We need a rear cover for an enclosed servo motor, 400 a year, in oil mist. Measure rearward from the bracket's rear face; 0° is the cable side, and angles run clockwise seen from behind.
- Bracket: 66 mm across, with flats 29 mm from the axis at 0° and 180°. Its spigot is 49.9 mm across and 3 mm high. M3 threads at radius 30, at 120° and 300°.
- A 1.2 mm rubber gasket must end up 1 mm thick.
- The resolver's hub, 44 mm across, reaches 11 mm. At 180°, 7 mm back, a set screw stands out of it to radius 23.2 mm. A shaft nut, 15 mm over its corners, starts at 13 mm; the shaft ends at 23 mm and turns at 18,480 rpm. Loose leads lie around it.
- A 6 mm cable leaves at 0°, heading forward over the flat. Its grommet, 3 mm long, wants a 9 mm seat, with an 8 mm stop ring, 2 mm long, behind it. A 30 × 14 mm plate with two M2 screws, 18 mm apart, holds them.

The cap has to seal, keep leads off a fast nut and turn a cable forward. Flats and a sloped outlet make it a milling job in 6061; 400 a year would not repay a casting die.

It is 26 mm long. The 47 mm bore stops at a 3 mm floor, 1 mm behind the shaft's end. A ring on that floor, 17 mm inside and 10 mm high, surrounds the nut with 1 mm to spare at its corners and holds the leads outside.

The mouth is counterbored to 50 mm, 2 mm deep. It lands on the 3 mm spigot, which sets the gasket at 1 mm however hard the screws are pulled.

On the cable side a gable rises from the flat. Its front slope, tilted 20°, points the cable outward and forward and gives the plate a flat seat. The grommet's seat is 6 mm deep, enough for the grommet and the stop ring. The M3 heads sit in notches 3.5 mm deep.

The part in build123d (millimetres):

```python
"""Resolver cap: z = 0 is its closed rear face and z runs forward, so the bracket's rear face lies at z = 27."""

import math
from build123d import *

EDGE = 0.4
PITCH = {2: 0.4, 2.5: 0.45, 3: 0.5, 4: 0.7, 5: 0.8, 6: 1, 8: 1.25, 12: 1.5}
CLEAR = {2: 2.4, 2.5: 2.9, 3: 3.4, 4: 4.5, 5: 5.5}
CAP_L = 26
GASKET_T = 1
SPIGOT_L = 3
CAP_D, MOTOR_FLAT, CAP_CHAMFER = 66, 29, 1.2
CAP_BORE, CAP_ROOM, CAP_FLOOR = 50, 47, 3
GUARD_D, GUARD_BORE, GUARD_TOP = 21, 17, 13  # a ring on the cap's floor keeps the leads off the shaft's nut
CAP_SEAT = SPIGOT_L - GASKET_T
GABLE_W, GABLE_Z, GABLE_ANGLE, GABLE_BLEND = 32, 10, 20, 5.5
GABLE_X = MOTOR_FLAT + (CAP_L - GABLE_Z) * math.tan(math.radians(GABLE_ANGLE))
PLATE_SCREWS = 18
PLATE_BACK = 8
TIE_R = 30
CAP_SCREW_ANGLES = (120, 300)
NOTCH_W, NOTCH_DEPTH = 6.5, 3.5
RESOLVER_CABLE_D = 6
GROMMET_SEAT_D = 9
GROMMET_SEAT = 6
CABLE_HOLE_DEPTH = 11
M2_TAP = 4.3


def polar(r, angle):
    return r * math.cos(math.radians(angle)), r * math.sin(math.radians(angle))


def ring_of(r, angles=(0, 180)):
    return [polar(r, a) for a in angles]


def motor_outline(d):
    with BuildSketch() as outline:
        Circle(d / 2)
        Rectangle(2 * MOTOR_FLAT, 2 * d, mode=Mode.INTERSECT)
    return outline.sketch


def cap_outline():
    with BuildSketch() as outline:
        add(motor_outline(CAP_D))
        Rectangle(GABLE_X + 0.5, GABLE_W, align=(Align.MIN, Align.CENTER))
        fillet(outline.vertices().group_by(Axis.X)[-2], GABLE_BLEND)
    return outline.sketch


def notches(angles, r=TIE_R, width=NOTCH_W):
    """Seats for screw heads, open to the outside."""
    with BuildSketch() as seats:
        for angle in angles:
            with Locations(polar(r + 6, angle)):
                SlotCenterToCenter(12, width, rotation=angle)
    return seats.sketch


def pilot_depth(size, thread):
    return thread + 2 * PITCH[size]


def blind_hole(size, depth, drill, deep):
    section = [(0, 0), (size, 0), (size, depth), (drill, depth), (drill, deep), (0, deep + drill / 2 * math.tan(math.radians(20)))]
    return Solid.revolve(Face(Wire.make_polygon([(across / 2, 0, -down) for across, down in section])), 360, Axis.Z)


def tapped(size, thread):
    """A blind tapped hole along -z: thread, pilot hole and the drill's point."""
    return blind_hole(size, thread, size - PITCH[size], pilot_depth(size, thread))


def gable_face():
    """The middle of the cap's front slope, its z outward."""
    x, z = polar(PLATE_BACK, GABLE_ANGLE - 90)
    nx, nz = polar(1, GABLE_ANGLE)
    return Plane((MOTOR_FLAT + x, 0, CAP_L + z), x_dir=(0, 1, 0), z_dir=(nx, 0, nz))


with BuildPart() as cap:
    extrude(cap_outline(), CAP_L)
    chamfer(cap.edges().group_by(Axis.Z)[0], CAP_CHAMFER)
    with BuildSketch(Plane.XZ):
        Polygon((MOTOR_FLAT, 0), (CAP_D, 0), (CAP_D, CAP_L), (MOTOR_FLAT, CAP_L), (GABLE_X, GABLE_Z), align=None)
    extrude(amount=CAP_D, both=True, mode=Mode.SUBTRACT)
    with Locations((0, 0, CAP_L)):
        CounterBoreHole(CAP_ROOM / 2, CAP_BORE / 2, CAP_SEAT, CAP_L - CAP_FLOOR)
    with BuildSketch(Plane.XY.offset(CAP_FLOOR)):
        Circle(GUARD_D / 2)
        Circle(GUARD_BORE / 2, mode=Mode.SUBTRACT)
    extrude(amount=GUARD_TOP - CAP_FLOOR)
    chamfer(cap.faces().sort_by(Axis.Z)[-1].inner_wires()[0].edges(), EDGE)
    extrude(notches(CAP_SCREW_ANGLES), NOTCH_DEPTH, mode=Mode.SUBTRACT)
    with Locations(ring_of(TIE_R, CAP_SCREW_ANGLES)):
        Hole(CLEAR[3] / 2)
    with Locations(gable_face()):
        CounterBoreHole(RESOLVER_CABLE_D / 2, GROMMET_SEAT_D / 2, GROMMET_SEAT, CABLE_HOLE_DEPTH)
        with Locations(ring_of(PLATE_SCREWS / 2)):
            add(tapped(2, M2_TAP), mode=Mode.SUBTRACT)

result = cap.part
```
